Between the end turns of a stepper motor's coils and its steel stack goes one of these, at each end: 200,000 a year. Heights are from the stack's end face, radii along the poles.

The stack has eight poles, 6 mm wide, with slots from 19.3 to 25.5 mm. A liner of 0.25 mm film in each slot lies 0.05 mm off the iron and stands out 0.5 mm; it must not creep out. Each coil has seven levels of 0.72 mm wire along the pole, 5.04 mm, and builds up 3.6 mm high. A needle needing 2.15 mm passes between neighbouring poles while winding. Each coil's two ends must be held 6 mm either side of its pole's centreline.

At one end a flat board sits over the coils, clear of them, with a 3.3 mm notch on each pole's centreline to locate it. The caps leave room from 18.3 to 25.9 mm, up to 6.8 mm high. It gets to 130 °C.

One moulding in glass-filled nylon, PA6-GF30, serves both ends, so one tool makes all 200,000. Eight saddles, 6 mm wide, sit on the poles between the liners' ends, which centre the ring. Their tops are 1.2 mm high with rounded edges, so the wire doesn't bend over a corner.

An outer wall at 24.75 mm and an inner guard on each pole, both 0.9 mm thick, hold the coil between them with 0.1 mm to spare. Neighbouring guards stand 2.2 mm apart for the needle. Wall and guards start 0.7 mm above the stack, just over the liners' ends, and so keep the liners in.

The coils reach 4.8 mm and the wall 5.7, so a board resting on it clears them by 0.9 mm. Keys 3 mm wide fit the board's notches. Slits 1.2 mm wide and 1 mm deep catch the coil ends. Half a degree of draft lets the walls leave the mould.

The model, in FreeCAD:

```python
"""Slot insulator. Carries the end turns; z = 0 lies on the stack's end. Its saddles sit between the liners' ends, which centre it"""

import math
import FreeCAD as App
import Part
from FreeCAD import Vector

FRAME = 56.4
POLES = 8
POLE_W = 6
SHOE_BACK = 19.3
WIRE = 0.72
FILM = 0.25
FILM_PLAY = 0.05
MOUTH_W = 2.4  # for the winding needle
SADDLE_H, LEDGE_H = 1.2, 0.7  # the ledge keeps the liners in
WALL_AT, WALL_T, WALL_H, WALL_DRAFT = 24.75, 0.9, 5.7, 0.5
KEY_W = 3
KEY_H = 0.5
TAIL_Y = 6
SLIT_W = 1.2
SLIT_DEPTH = 1
POLE_PITCH = 360 / POLES
LINING = FILM + FILM_PLAY  # from the iron to the wire
SLITS = [side * (TAIL_Y - (SLIT_W - WIRE) / 2) for side in (-1, 1)]  # a tail lies against the side that it is bent over
AXIS = Vector(0, 0, 1)


def octagon(flat, radius, z):
    """An octagon whose sides lie square to the poles, `flat` from the axis."""
    corner = (flat - radius) / math.cos(math.radians(POLE_PITCH / 2))
    arcs = []
    for i in range(POLES):
        angle = math.radians((i + 0.5) * POLE_PITCH)
        centre = Vector(corner * math.cos(angle), corner * math.sin(angle), z)
        arcs.append(Part.makeCircle(radius, centre, AXIS, i * POLE_PITCH, (i + 1) * POLE_PITCH))
    edges = []
    for i in range(POLES):
        start, end = arcs[i - 1].Vertexes[-1].Point, arcs[i].Vertexes[0].Point
        edges += [Part.LineSegment(start, end).toShape(), arcs[i]]
    return Part.Wire(edges)


def rectangle(x, length, width, z):
    """A rectangle centred on (x, 0)."""
    x1, x2, y = x - length / 2, x + length / 2, width / 2
    return Part.makePolygon(
        [Vector(x1, -y, z), Vector(x2, -y, z), Vector(x2, y, z), Vector(x1, y, z), Vector(x1, -y, z)]
    )


def around(shape):
    """The shape's copies, one at each pole."""
    return [shape.rotated(Vector(0, 0, 0), AXIS, i * POLE_PITCH) for i in range(POLES)]


guard_at, outside = SHOE_BACK + LINING - WALL_T, WALL_AT + WALL_T
guard_x = guard_at + WALL_T / 2
guard_w = 2 * guard_at * math.tan(math.radians(POLE_PITCH / 2)) - MOUTH_W
draft = (WALL_H - LEDGE_H) * math.tan(math.radians(WALL_DRAFT))
guard = Part.makeLoft(
    [
        rectangle(guard_x, WALL_T, guard_w, LEDGE_H),
        rectangle(guard_x, WALL_T - 2 * draft, guard_w - 2 * draft, WALL_H),
    ],
    True,
    True,
)
# the saddle's foot
foot = Part.makeBox(outside - guard_at, POLE_W, LEDGE_H, Vector(guard_at, -POLE_W / 2, 0))
# its rounded seat for the wire
seat = Part.makeBox(
    WALL_AT - guard_at,
    POLE_W,
    SADDLE_H - LEDGE_H,
    Vector(guard_at + WALL_T / 2, -POLE_W / 2, LEDGE_H),
)
top_sides = [
    e
    for e in seat.Edges
    if abs(e.CenterOfMass.z - SADDLE_H) < 1e-4 and abs(e.tangentAt(e.FirstParameter).x) > 0.9
]
seat = seat.makeFillet(SADDLE_H - LEDGE_H - 0.05, top_sides)
pole = foot.multiFuse([seat, guard]).removeSplitter()

wall_h = WALL_H + KEY_H - LEDGE_H
wall_top = LEDGE_H + wall_h
draft = wall_h * math.tan(math.radians(WALL_DRAFT))
bore = Part.makeLoft(
    [
        octagon(WALL_AT, 2 - WALL_T, LEDGE_H),
        octagon(WALL_AT + draft, 2 - WALL_T + draft, wall_top),
    ],
    True,
    True,
)
key = Part.makeBox(4 * WALL_T, KEY_W, KEY_H, Vector(WALL_AT - 2 * WALL_T, -KEY_W / 2, WALL_H))
between_keys = Part.makeCylinder(FRAME, KEY_H, Vector(0, 0, WALL_H)).cut(around(key))
insulator = Part.makeLoft(
    [octagon(outside, 2, LEDGE_H), octagon(outside - draft, 2 - draft, wall_top)],
    True,
    True,
)
insulator = insulator.cut(bore).cut(between_keys)

# the winder hooks each coil's start and finish in a slit
for y in SLITS:
    slit = Part.makeBox(
        4 * WALL_T,
        SLIT_W,
        SLIT_DEPTH,
        Vector(WALL_AT - 2 * WALL_T, y - SLIT_W / 2, WALL_H - SLIT_DEPTH),
    )
    insulator = insulator.cut(around(slit))

result = insulator.multiFuse(around(pole)).removeSplitter()
Part.show(result)
```
